The outlet of a hand-aimed coolant hose turns a round stream into a flat sheet. It is the last piece of the hose and is held only by the ball that it sits on.

Requirements, with lengths from the ball's centre:
- Ball: hollow, 21.5 mm in diameter, ending 4.5 mm downstream. Behind it the hose narrows to a 16 mm waist, 7.4 mm upstream.
- The nozzle seals on the ball by its own grip, tilts 22° and twists to any angle. It goes on and off with pliers.
- Flow: 20 l/min from a 2 bar pump, through a valve bore of 48 mm² upstream. The nozzle should choke it little more than that.
- Sheet at least 25 mm wide at the outlet; nozzle at most 40 mm wide.
- Blocked by chips, it bears 2 bar, and short peaks of 6 bar.
- Oily coolant at up to 50 °C.
- Quantity: 100,000 a year.

Gripping a ball without a clamp takes a springy socket, so the nozzle is acetal. The socket is 21.25 mm inside, 0.25 mm under the ball, with a 20.9 mm mouth that snaps over it. Its rim ends 4.2 mm behind the centre, which leaves room for 22° of tilt before it meets the waist.

From there the outside narrows to a 17 mm neck, then flattens into a fan, 36 × 5 mm at the tip. The slot spreads from 11.6 × 1.5 mm to 30 × 2 mm. A tapering passage, 8.8 × 7.2 mm at its start, feeds its middle, so the flow keeps about 48 mm² at the narrowest. At 20 l/min the sheet leaves at 333/59 = 5.6 m/s.

A blocked slot is stressed most at its ends, where 3 mm of wall remains.

The piece is injection moulded. The slot widens towards the tip and the feed towards the socket, so a blade and a core draw out in opposite directions. The price is a slender blade and a thick wall beside the throat.

CAD program (CadQuery, mm):

```python
"""Nozzle. Socket about the origin; the fan points along +z and spreads along y."""

from math import cos, radians, sin, sqrt, tan
import cadquery as cq

BALL_D = 21.5
GRIP = 0.25  # a socket is this much smaller than its ball, and so seals and holds its aim
MOUTH_D, LEAD_ANGLE = 20.9, 8  # lip that snaps over the ball, and its lead-in
COLLAR_L = 4.2
CONE = 21
CUP_D, CUP_R, SHOULDER_R = 25.5, 1.2, 8  # the cone round the socket, its rim and its shoulder
NECK_D, NECK_AT = 17, 12.5
TIP_AT, TIP_W, TIP_H = 42, 36, 5
WAIST = ((16, 17, 14), (20, 20, 10.5), (24, 23, 9))  # the neck flattens through these into the wedge
FLAT_ANGLE = 12  # arc of the neck from which each flat face spreads
THROAT_AT = 18  # the bore steps in here, and the slot starts on the step
BORE_END = (THROAT_AT, 11.8, 8.6)
THROAT = ((THROAT_AT, 8.8, 7.2), (37, 6.4, 2.5))  # feeds the slot from its middle
SLOT = ((THROAT_AT, 11.6, 1.5), (TIP_AT, 30, 2))  # its thick ends bear the pressure if chips block it
SOCKET_D = BALL_D - GRIP


def corner(x, y):
    return cq.selectors.NearestToPointSelector((x, y, 0))


def cone_d(d, z):
    """Diameter at z of the cone that runs on from a sphere of diameter d."""
    return (d - 2 * z * sin(radians(CONE))) / cos(radians(CONE))


def socket_room(length):
    """The inside of a socket, with the lead-in at its mouth and the cone that runs on from its sphere."""
    lip = -sqrt(SOCKET_D**2 - MOUTH_D**2) / 2
    lead_in = MOUTH_D / 2 + (COLLAR_L + lip) * tan(radians(LEAD_ANGLE))
    shoulder = (SOCKET_D / 2 * cos(radians(CONE)), SOCKET_D / 2 * sin(radians(CONE)))
    return (
        cq.Workplane("XZ")
        .moveTo(0, -COLLAR_L)
        .lineTo(lead_in, -COLLAR_L)
        .lineTo(MOUTH_D / 2, lip)
        .threePointArc((SOCKET_D / 2, 0), shoulder)
        .lineTo(cone_d(SOCKET_D, length) / 2, length)
        .lineTo(0, length)
        .close()
        .revolve(360, (0, 0, 0), (0, 1, 0))
    )


def fan(ovals, d=0):
    """A loft through flat ovals; with d, it starts from that circle at the nozzle's neck."""
    wires = []
    if d:
        marks = [turn + side * FLAT_ANGLE / 2 for turn in (0, 180, 360) for side in (-1, 1)]
        arcs = [
            cq.Edge.makeCircle(d / 2, cq.Vector(0, 0, NECK_AT), cq.Vector(0, 0, 1), a, b)
            for a, b in zip(marks, marks[1:5])
        ]
        wires.append(cq.Wire.assembleEdges(arcs))
    for at, width, height in ovals:
        x, y = height / 2, (width - height) / 2
        oval = (
            cq.Workplane("XY", origin=(0, 0, at))
            .moveTo(x, -y)
            .lineTo(x, y)
            .threePointArc((0, width / 2), (-x, y))
            .lineTo(-x, -y)
            .threePointArc((0, -width / 2), (x, -y))
            .close()
        )
        wires.append(oval.val())
    return cq.Workplane(obj=cq.Solid.makeLoft(wires))


rim, shoulder = (CUP_D / 2, -COLLAR_L), (CUP_D / 2, 0)
section = (
    cq.Sketch()
    .polygon([(0, -COLLAR_L), rim, shoulder, (NECK_D / 2, NECK_AT), (0, NECK_AT), (0, -COLLAR_L)])
    .vertices(corner(*rim))
    .fillet(CUP_R)
    .reset()
    .vertices(corner(*shoulder))
    .fillet(SHOULDER_R)
    .reset()
)
nozzle = (
    cq.Workplane("XZ")
    .placeSketch(section)
    .revolve(360, (0, 0, 0), (0, 1, 0))
    .cut(socket_room(NECK_AT))
    .rotate((0, 0, 0), (0, 0, 1), FLAT_ANGLE / 2)
    .union(fan(WAIST, NECK_D))
    .union(fan([WAIST[-1], (TIP_AT, TIP_W, TIP_H)]))
)
# The bore flattens toward the tip, and the slot spreads from its sides
for room in (fan([BORE_END], cone_d(SOCKET_D, NECK_AT)), fan(THROAT), fan(SLOT)):
    nozzle = nozzle.cut(room)

result = nozzle
```
